- Covers the screws where a robot's upper arm tube meets a joint housing, and softens the step there.
- Measured along the tube from the housing's 116 mm face:
  - 107 mm spigot, 0–13 mm, with ten flush M4 screws at 7.5 mm
  - 99 mm flange inside it, ending at 13 mm
  - 88 mm tube from 13 mm on, with a groove 86.4 mm in diameter at 23–26 mm
- It must slide back along the tube while the screws are driven, and again for service, without tools.
- People touch it; sparks, dust and workshop light reach it.
- No load but handling.
- Two per arm, 600 a year.

A cover that slides over a tube and then grips without fasteners has to stretch, so it is rubber. EPDM stands light and ageing, and no oil bath is asked for. The shape is a plain ring that presses in a two-part mould.

Two places hold it. A 104.8 mm band grips the 107 mm spigot over the screw heads, and an 84.2 mm lip, 3 mm wide, snaps into the tube's groove. Both are 2.2 mm under size, a stretch of 2 to 3%. Between them the inside is a cone that clears the spigot's end.

Outside, an 11 mm band is moulded at 116 mm, then tapers to 92 mm at 26 mm. Stretched onto its seats, the collar grows to about 118 and 94 mm there, so it stands 1 mm proud of the housing and leaves a rounded 3 mm step to the tube. That still softens the 14 mm step from housing to tube. To lie flush with the housing, it must be moulded 2 mm smaller outside, at 114 and 90 mm.

CAD program (build123d, mm):

```python
"""Arm collar. Rubber cover over the screws at each end of the upper arm."""

from types import SimpleNamespace
from build123d import *

LEAD_IN = 0.4
READER_GAP = 1.8
OUTPUT_RING_T = 5
RING_COLLAR = 0.4
TUBE_BEARING_W = 4
GEAR_COLLAR = 5
CASE_SCREW_SINK = 0.1
HUB_THREAD_L = 3.3
HUB_RUN_OUT = 1
BRAKE_HUB_H = 4.5
PILOT_H = 2
CORNER_ANGLE = 45


def module(**sizes):
    """A joint size, with the heights that follow from its stack."""
    m = SimpleNamespace(**sizes)
    m.gear_top = m.floor + m.gear_length
    m.gear_collar = m.gear_top - GEAR_COLLAR
    m.seat = m.gear_top + m.case_flange
    m.seat_top, m.case_screw_z = m.seat + m.ledge, m.seat - m.fine - CASE_SCREW_SINK
    m.plate_top = m.case_top + m.plate_t
    m.board = m.plate_top + m.pillar
    m.tube_top = m.board - READER_GAP
    m.ring_foot = m.tube_top - OUTPUT_RING_T
    m.hub_top, m.hub_floor = m.tube_top - 0.3, m.ring_foot - RING_COLLAR - TUBE_BEARING_W
    m.hub_start = m.plate_top + BRAKE_HUB_H
    m.shaft_start, m.shaft_end = m.floor + 2, m.hub_floor - 1
    m.thread_start = m.shaft_end - HUB_THREAD_L
    m.stub_end = m.thread_start - HUB_RUN_OUT
    m.wave_top = m.gear_top - PILOT_H - 0.5
    m.shaft_d, m.bearing_d, m.bearing_w = m.bearing
    m.rear_bearing_top = m.rear_bearing + m.bearing_w
    m.journal_end = m.rear_bearing_top - 0.3
    m.bay_half = CORNER_ANGLE - 180 / m.gear_n  # degrees from a bay's middle to its last gear screw
    m.spline_d = m.brake_bore - 2
    m.tie_post = m.pillar - 8
    m.dowel_head = (m.dowel_length - m.case_flange) / 2
    m.groove = (m.spigot_d - 0.7, 0, m.slide_h)  # for the slide ring: root diameter, from, to
    return m


LARGE = module(
    name="Large", od=116, bore=107, bay_d=110, centre=70, end=131, branch=65, root_d=110, blend=8, face_t=6,
    spigot_d=107, spigot_h=13, socket_d=99, throat_d=88, skirt_d=111, slide_h=2.5,
    screw=4, radial_n=10, radial_z=7.5, radial_length=10,
    floor=6, output_d=85, output_pcd=77, output_n=16, output_length=12,
    gear_size=25, gear_d=110, gear_length=34, gear_step=10, cup_d=60, pilot_d=88, gear_pcd=102, gear_n=12, gear_start=0, gear_screw=20,
    dowel=5, dowel_pcd=100, dowel_length=14, dowel_angle=195, case_flange=5, ledge=6, case_d=92, case_top=86,
    seal_d=35, seal_w=4, lip_d=33, bearing=(25, 37, 7), race_d=28.8, bearing_name="6805", front_bearing=43, rear_bearing=81,
    wave_strip=(2.5, 0.5), wave_free=2.5, preload=160,
    stator_d=76, stator_z=51, stator_h=32, rotor_d=46, rotor_seat=30, stub_d=24, flat=1, shaft_bore=18, hub_thread=21,
    plate_t=5, lead_r=35.5, lead_hole=9, fine=3, pillar_pcd=84, pillar=25, pillar_af=5, pillar_stud=10, board_screw=6,
    pin=4, pin_length=32, pin_pcd=84, pin_angle=120,
    brake_d=62, brake_h=16, brake_bore=32, brake_pcd=54, brake_grip=9.8, brake_screw=16, disc_d=48,
    tube_d=17, tube_bore=14, tube_bearing_d=23, tube_bearing_name="6703", ring_d=50, ring_bore=38, output_ring_d=30,
    board_d=94, board_hole=17, loom_d=4.4, notch=(36, 12), cap_screw=3, cap_screw_length=12, cap_pcd=103, boss_d=8, face_d=95, cap_lip=1.5, rim_h=4,
    rated=130, peak=150, motor_nm=1.72, motor_amps=12, bus_amps=17, brake_nm=2.4, brake_watts=9,
    grams=dict(gear=690, output=450, wave=170, stator=545, rotor=178, brake=260, disc=16, hub=11, washer=1.1, motor_ring=10, output_ring=16, bearing=22))
UPPER_TUBE_D = 88
COLLAR_BAND, COLLAR_H, COLLAR_TIP_D = 11, 26, 92
COLLAR_LIP_D, COLLAR_LIP, COLLAR_GRIP = 86.4, 3, 2.2


def corners(points, lead):
    """The points anticlockwise, with a chamfer of lead on each square outside corner."""
    if sum(a[0] * b[1] - b[0] * a[1] for a, b in zip(points, points[1:] + points[:1])) < 0:
        points = points[::-1]
    out = []
    for before, here, after in zip(points[-1:] + points, points, points[1:] + points[:1]):
        p = Vector(*here[:2])
        u, v = p - Vector(*before[:2]), Vector(*after[:2]) - p
        if lead and len(here) == 2 and p.X > 0 and u.normalized().cross(v.normalized()).Z > 0.999:
            size = min(lead, 0.4 * u.length, 0.4 * v.length)
            out += [tuple(p - u.normalized() * size)[:2], tuple(p + v.normalized() * size)[:2]]
        else:
            out.append(here)
    return out


def outline(points, plane=Plane.XY, lead=0):
    """A closed sketch through (u, v) or (u, v, corner radius)."""
    points = corners(list(points), lead)
    with BuildSketch(plane) as sketch:
        Polygon(*[p[:2] for p in points], align=None)
        for u, v, radius in (p for p in points if len(p) == 3 and p[2]):
            fillet(sketch.vertices().sort_by_distance((u, v, 0))[0], radius)
    return sketch.sketch


def turned(profile, lead=LEAD_IN, at=Location(), mode=Mode.ADD):
    """Revolves (diameter, z) or (diameter, z, corner radius) about the z axis of at."""
    plane = Plane(at * Plane.XZ.location)
    revolve(outline([(p[0] / 2, *p[1:]) for p in profile], plane, lead), Axis(plane.origin, plane.y_dir), mode=mode)


m = LARGE
band, lip = m.spigot_d - COLLAR_GRIP, COLLAR_LIP_D - COLLAR_GRIP
with BuildPart() as collar:
    turned([(band, 0), (m.od, 0, 0.6), (m.od, COLLAR_BAND, 2), (COLLAR_TIP_D, COLLAR_H, 1), (lip, COLLAR_H), (lip, COLLAR_H - COLLAR_LIP),
            (UPPER_TUBE_D + 0.4, COLLAR_H - COLLAR_LIP), (m.socket_d + 3, m.spigot_h + 0.5), (band, m.spigot_h + 0.5)], 0)

result = collar.part
```
